- Purpose: keeps coolant out between a servomotor's rear casting and its screwed cover (IP54).
- Opening in the casting, from the shaft axis: a circle 75.4 across, joined at the top to a part 46 wide whose flat roof is 38.1 above the axis, corners R3.
- Seat: a rebate round that opening. Its outer wall lies 2.5 outside the edge; its floor is 1.15 below the joint face and at least 1.8 wide. The inner side is open, with a bevel of 0.3 at the floor's edge along the circle.
- The cover's joint face is flat and closes metal to metal on the casting. Three pilot lugs stand 3.8 out of it into the opening, one at each side and one at the bottom. Each is about 10.5 wide, and its outer face lies 38.05 from the shaft axis. To take them, the opening's circle is bored out to 76.2 across for the first 4.1 of its depth; the rebate's 2.5 still counts from the 75.4.
- The seal must stay put while the cover goes on from behind, with the motor lying on its side.
- Oil, coolant, about 110 °C.
- 10,000 a year.

Oil at 110 °C points to FKM. The ring is flat, so a steel-rule die cuts it from sheet that has adhesive on one face; stuck to the floor, it cannot fall out while the cover is fitted.

Thickness is the main choice. At 1.5 mm it stands 0.35 mm above the 1.15 mm rebate, and the cover squeezes it by 0.35 / 1.5 = 23%. Metal contact sets that squeeze, whatever the screws' torque.

The ring is 1.4 mm wide, which fits the 1.8 mm floor at its narrowest. Its outline follows the opening, with 0.1 mm of play to the outer wall, so that it drops in by hand. The squeezed rubber can bulge inward, where the rebate is open.

The cover's three lugs set the width. The room between the outer wall and a lug is 2.15 × 1.15 = 2.47 mm², plus 0.06 mm² in the bevel. A ring 1.7 mm wide would still fit the floor, but its section is 1.7 × 1.5 = 2.55 mm². That is overfull even before the sheet's tolerance, and can hold the cover off the metal. At 1.4 mm the section is 1.4 × 1.5 = 2.10 mm², or 85% of the 2.47 mm². Such sheet is commonly sold to ±0.2 mm; at 1.7 mm thick the ring then has 1.4 × 1.7 = 2.38 mm², or 96% of the 2.47 mm². At 110 °C it grows by some 4%, to 2.48 mm², which still goes in with the bevel's 0.06 mm².

The model, in CadQuery:

```python
"""Cover gasket."""

import math
import cadquery as cq

BAY_D, BAY_W, BAY_R = 75.4, 46, 3  # the casting's opening: its circle, the width of its upper part, its corners
REBATE_W = 2.5
GASKET_T, GASKET_W, GASKET_PLAY = 1.5, 1.4, 0.1  # self-adhesive; squeezed by 23% when the cover meets the casting; the width leaves room to bulge at the cover's lugs


def bay_outline():
    side, top = BAY_W / 2, BAY_D / 2 + 0.4
    # centre of the round between the upper part's side and the circle, and its end on the circle
    round_x = side + BAY_R
    round_y = math.sqrt((BAY_D / 2 + BAY_R) ** 2 - round_x**2)
    ratio = (BAY_D / 2) / (BAY_D / 2 + BAY_R)
    end_x, end_y = round_x * ratio, round_y * ratio
    return (
        cq.Workplane("XY")
        .moveTo(-side + BAY_R, top)
        .lineTo(side - BAY_R, top)
        .tangentArcPoint((side, top - BAY_R), relative=False)
        .lineTo(side, round_y)
        .tangentArcPoint((end_x, end_y), relative=False)
        .threePointArc((0, -BAY_D / 2), (-end_x, end_y))
        .tangentArcPoint((-side, round_y), relative=False)
        .lineTo(-side, top - BAY_R)
        .tangentArcPoint((-side + BAY_R, top), relative=False)
        .close()
    )


def round_the_bay(margin):
    return bay_outline().offset2D(margin)


gasket = (
    round_the_bay(REBATE_W - GASKET_PLAY)
    .extrude(GASKET_T)
    .cut(round_the_bay(REBATE_W - GASKET_PLAY - GASKET_W).extrude(GASKET_T))
)

result = gasket
```
